- A bracket under a truck's frame holds the bearing tube of an anti-sway bar between two upright plates. This is the inboard one.
- Tube: 42 mm outside, welded where it passes through. Its axis is the datum.
- Top plate: underside 43 mm above the axis, welded on.
- Frame bolts: M10, 41 mm ahead of and behind the axis, 22 mm outboard of this plate's middle. A socket must reach them from below.
- Load: share of 7.2 kN up or down at the tube; assume all of it.
- Environment: road salt, mud, stones.
- Quantity: 2,000 a year, for both sides of the truck.

All this plate has to do is join tube and top plate, so it is the shortest shape between them: a 26 mm radius round the tube, with two nearly upright sides that reach the top plate 23 mm either side of the axis. That ends 18 mm short of each bolt's centre line and leaves the bolts open to a socket.

The 42.3 mm hole lets the tube slide through before welding. It leaves 4.85 mm each side, and the full load gives 7,200 / (2 x 4.85 x 6) = 124 MPa, well under the yield of S355.

It is laser cut from 6 mm plate. Being symmetrical, it can go into the welding jig either way round and on either side of the truck. Powder coat follows welding.

The model, in FreeCAD:

```python
"""Inner web."""

from math import acos, atan2, cos, degrees, hypot, radians, sin
import FreeCAD as App
import Part
from FreeCAD import Vector

PLATE_T = 6
WEB_TOP = 43
INNER_WEB_R, INNER_WEB_HALF = 26, 23
TUBE_D = 42
WEB_HOLE = TUBE_D + 0.3


def polar(r, angle):
    return Vector(r * cos(radians(angle)), r * sin(radians(angle)), 0)


def lobe(r, corners, apex):
    """A round end of radius r about the origin, through the apex, with tangents to the corners (counter-clockwise)."""
    first, last = [polar(r, degrees(atan2(p.y, p.x) + way * acos(r / hypot(p.x, p.y)))) for p, way in ((corners[0], -1), (corners[-1], 1))]
    sides = Part.makePolygon([first, *corners, last])
    arc = Part.Arc(last, apex, first).toShape()
    return Part.Face(Part.Wire(sides.Edges + [arc]))


r = INNER_WEB_R
corners = [Vector(INNER_WEB_HALF, WEB_TOP, 0), Vector(-INNER_WEB_HALF, WEB_TOP, 0)]

web = lobe(r, corners, Vector(0, -r, 0)).extrude(Vector(0, 0, PLATE_T))
result = web.cut(Part.makeCylinder(WEB_HOLE / 2, PLATE_T))
Part.show(result)
```
